Design the moving block of an 80 mm screw slide. It joins the guide, the nut and the customer's tooling. Loads: 23.2 kg from above, and 247.5 N along the screw at the tooling face.

From its middle on the screw's axis, x towards the motor:
- Guide block 11 below: four M3 on 20 x 25 (x by y), threads 4.5 deep.
- Tooling face 11 above: four M3 on 32 x 25.
- Ball nut at the motor end: body 14 x 12, flange 4 thick, four M3 on a 21 circle, 30° above and below horizontal. It must find its own centre.
- Other end: an optional nut with 18 body, four M3 on a 23 circle at 45°.
- Sensor flag on the near side, 17 out: two M2 at x = 15 and 21, 2.5 below. Far side, same level: pairs at -21 and -15, -1 and 5.

The uprights are 139 apart; flange and screw heads take 7 of that. 2,000 a year.

The gap sets the length: 139 less 7 less 50 leaves 82 mm of travel, 1 mm spare at each end of the stroke. Width is 34 and height 22, from the faces given.

I mill it from 6061-T6 flat bar and anodise it. The guide face is cut with the tooling face down on parallels, so the two come out parallel.

The nut's seat is 14.2 mm for a 14 mm body. That 0.1 mm all round lets the nut settle on the screw before its flange is tightened; a close bore would force the screw sideways. The seat is 14 deep, and the 18.2 mm bore from the other end meets it. The bore leaves 1.9 mm of metal above and below, so the tooling load goes down the solid sides, where the tooling and guide screws are.

The optional nut gets the same play. In an 18 mm bore its 18 mm body would have none, and might jam going in, or force the screw sideways; 18.2 mm gives it 0.1 mm all round.

The guide screws are sunk 5.5 from above. An M3 x 20 then enters the guide by 3.5, short of its 4.5 mm thread, and its head stays 2.5 below the tooling.

The model, in CadQuery:

```python
"""Carriage. Origin: its middle, on the screw's axis."""

from math import cos, radians, sin, tan
import cadquery as cq

PITCH = {1.6: 0.35, 2: 0.4, 3: 0.5, 4: 0.7}
CLEAR = {1.6: 1.8, 2: 2.4, 3: 3.4, 4: 4.5}
CBORE = {2: 5, 3: 6, 4: 8}
DRILL_POINT, TAP_RUNOUT, MOUTH = 140, 3, 0.2  # run-out in pitches
EDGE = 0.25
LEAD_IN = 0.5
BLOCK_HOLES = [(x, y) for x in (-10, 10) for y in (-12.5, 12.5)]
NUT_PCD = 21
NUT_HOLE_ANGLES = (30, 150, 210, 330)
CARRIAGE_L, CARRIAGE_W, CARRIAGE_H, CARRIAGE_SINK = 50, 34, 22, 5.5
LOAD_HOLES = [(x, y) for x in (-16, 16) for y in (-12.5, 12.5)]
LOAD_THREAD, NUT_THREAD, FLAG_THREAD = 6, 7, 5
FREE_BORE, SPARE_PCD, SPARE_ANGLES, SPARE_THREAD = 18.2, 23, (45, 135, 225, 315), 5  # an optional nut of 18 floats too
NUT_SEAT, NUT_SEAT_D = 14, 14.2  # the nut floats until its flange is tightened
FLAG_Z = -2.5
FLAG_SCREW = 2
FLAG_SCREWS = (15, 21)
FAR_PAIRS = (0, 20)  # two more seats for a flag, on the far side
FLAG_HOLES = {-1: FLAG_SCREWS, 1: [shift - x for shift in FAR_PAIRS for x in FLAG_SCREWS]}


def polar(radius, angle):
    return radius * cos(radians(angle)), radius * sin(radians(angle))


def turned(*outline):
    """A body of revolution about z through (radius, z) points."""
    return cq.Workplane("XZ").polyline(outline).close().revolve(360, (0, 0, 0), (0, 1, 0))


def point_length(d):
    return d / 2 / tan(radians(DRILL_POINT / 2))


def blind(d, depth, drill, runout, mouth=MOUTH):
    """A chamfered hole, tapped or reamed to d, with the drilled hole beyond it."""
    end = depth + runout
    return turned((0, 0), (d / 2 + mouth, 0), (d / 2, -mouth), (d / 2, -depth), (drill / 2, -depth), (drill / 2, -end), (0, -end - point_length(drill)))


def tapped(d, depth, mouth=MOUTH):
    return blind(d, depth, d - PITCH[d], TAP_RUNOUT * PITCH[d], mouth)


def bored(d, depth, lead_in=MOUTH):
    """A flat-bottomed hole with a lead-in."""
    return turned((0, 0), (d / 2 + lead_in, 0), (d / 2, -lead_in), (d / 2, -depth), (0, -depth))


def placed(tool, face, points=((0, 0),)):
    """Copies of a tool at points on a face, each with its z out of the metal."""
    return face.pushPoints(points).eachpoint(lambda loc: tool.val().moved(loc), True)


top = cq.Workplane("XY", origin=(0, 0, CARRIAGE_H / 2))
nut_end = cq.Workplane("YZ", origin=(CARRIAGE_L / 2, 0, 0))
free_end = cq.Workplane("ZY", origin=(-CARRIAGE_L / 2, 0, 0))

carriage = (
    cq.Workplane("XY")
    .box(CARRIAGE_L, CARRIAGE_W, CARRIAGE_H)
    .edges("|Z")
    .chamfer(EDGE)
    .faces("<Z or >Z")
    .edges()
    .chamfer(EDGE)
    .faces(">Z")
    .workplane()
    .pushPoints(BLOCK_HOLES)
    .cboreHole(CLEAR[3], CBORE[3], CARRIAGE_SINK)
    .cut(placed(tapped(3, LOAD_THREAD), top, LOAD_HOLES))
    .cut(placed(bored(NUT_SEAT_D, NUT_SEAT, LEAD_IN), nut_end))
    .cut(placed(tapped(3, NUT_THREAD), nut_end, [polar(NUT_PCD / 2, a) for a in NUT_HOLE_ANGLES]))
    .cut(placed(bored(FREE_BORE, CARRIAGE_L - NUT_SEAT, EDGE), free_end))
    .cut(placed(tapped(3, SPARE_THREAD), free_end, [polar(SPARE_PCD / 2, a) for a in SPARE_ANGLES]))
)
for side, xs in FLAG_HOLES.items():
    flank = cq.Workplane(cq.Plane(origin=(0, side * CARRIAGE_W / 2, FLAG_Z), xDir=(1, 0, 0), normal=(0, side, 0)))
    carriage = carriage.cut(placed(tapped(FLAG_SCREW, FLAG_THREAD), flank, [(x, 0) for x in xs]))

result = carriage
```
